Fitters close a long-handled rivet tool with both hands, often in gloves and in the wet. Each handle needs a grip.

- Handle: plain steel tube, 20 mm outside, with a square-cut open end. Datum: that end.
- With the tool shut, the two tubes' centre lines are 95 mm apart at 150 mm from the datum and move further apart toward it.
- At least 50 mm must stay free between the shut grips, for the fingers.
- Length for the hand: at least 130 mm.
- The palm presses sideways with up to 500 N, and the hand also tends to slide toward the tool's head.
- The grip must stay on without fasteners and cover the tube's end.
- Quantity: 40,000 a year, two to a tool.

A soft sleeve that grips the tube by its own stretch needs no fastener, so I mould it in TPE. The bore is 19.5 mm on a 20 mm tube and 147 mm deep, with a closed end 4 mm thick over the cut edge.

The body is 34 mm across and narrows to 31 mm behind a 36.5 mm flange, which stops the hand from sliding toward the head. About 59 mm stays free between the flanges when the tool is shut.

Raised pads, 0.6 to 0.85 mm high, and rows of dimples help wet gloves to hold. The dimples are under 1 mm deep, so the soft skin springs out of the mould halves. The core draws out of the open mouth.

The wall is plain and about 7 mm thick. That is comfortable under 500 N, but it costs material and cooling time.

The model, in CadQuery:

```python
"""Grip. Its mouth, toward the tool's head, is at z = 0; the tube's cut end, the datum, is at z = -147."""

import cadquery as cq

TUBE_D = 20
GRIP_L, GRIP_D, GRIP_NECK, GRIP_FLANGE = 151, 34, 31, 36.5
GRIP_END, GRIP_SQUEEZE = 4, 0.5
GRIP_FLARE, GRIP_SWELL, GRIP_COLUMNS = 9, 86, 10
DIMPLE_FIRST, DIMPLE_PITCH, DIMPLES = 11.5, 7, (4, 3.6, 3.2, 2.8, 2.4)
PADS = [(52, 3.5, 2.6), (60, 5, 3), (69.5, 6.5, 3.2), (80, 7.5, 3.5), (92, 9, 3.8), (105, 10, 4.2), (120, 11, 4.4), (135.5, 12, 4.6)]  # place, length, width
PAD_H = 0.6


def grip_radius(depth):
    """The grip swells evenly from its neck to its full size."""
    return GRIP_D / 2 - (GRIP_D - GRIP_NECK) / 2 * max(0, (GRIP_SWELL - depth) / (GRIP_SWELL - GRIP_FLARE))


def grip_solid():
    flange, r = GRIP_FLANGE / 2, GRIP_D / 2
    grip = (
        cq.Workplane("XZ")
        .moveTo(0, -GRIP_L)
        .lineTo(0, 0)
        .lineTo(flange - 1, 0)
        .radiusArc((flange - 0.3, -2), 1.15)
        .radiusArc((GRIP_NECK / 2, -GRIP_FLARE), -12)
        .lineTo(r, -GRIP_SWELL)
        .lineTo(r - 0.3, 5 - GRIP_L)
        .lineTo(r - 0.9, 4.3 - GRIP_L)
        .lineTo(r - 0.3, 3.6 - GRIP_L)
        .lineTo(r - 0.3, 2 - GRIP_L)
        .radiusArc((r - 2.3, -GRIP_L), 2)
        .close()
        .revolve(360, (0, 0, 0), (0, 1, 0))
        .rotate((0, 0, 0), (0, 0, 1), 90 / GRIP_COLUMNS)
    )

    pads = cq.Workplane("XY")
    for depth, length, width in PADS:
        outline = cq.Sketch().ellipse(width / 2 if length < 10 else 0.4 * width, length / 2)
        if length >= 10:
            outline = outline.ellipse(width / 2, length / 4).clean()
        pad = (
            cq.Workplane("YZ", origin=(grip_radius(depth) + PAD_H, 0, -depth))
            .placeSketch(outline)
            .extrude(-2)
        )
        for column in range(GRIP_COLUMNS):
            pads.add(pad.rotate((0, 0, 0), (0, 0, 1), column * 360 / GRIP_COLUMNS))

    dimples = cq.Workplane("XY")
    for row, d in enumerate(DIMPLES):
        depth = DIMPLE_FIRST + row * DIMPLE_PITCH
        dimple = cq.Workplane("XY", origin=(grip_radius(depth) + 0.4 * d, 0, -depth)).sphere(0.64 * d)
        for column in range(GRIP_COLUMNS):
            dimples.add(dimple.rotate((0, 0, 0), (0, 0, 1), (column + 0.5) * 360 / GRIP_COLUMNS))

    return grip.cut(dimples).union(pads)


bore = cq.Workplane("XY").circle((TUBE_D - GRIP_SQUEEZE) / 2).extrude(-(GRIP_L - GRIP_END))

result = grip_solid().cut(bore)
```
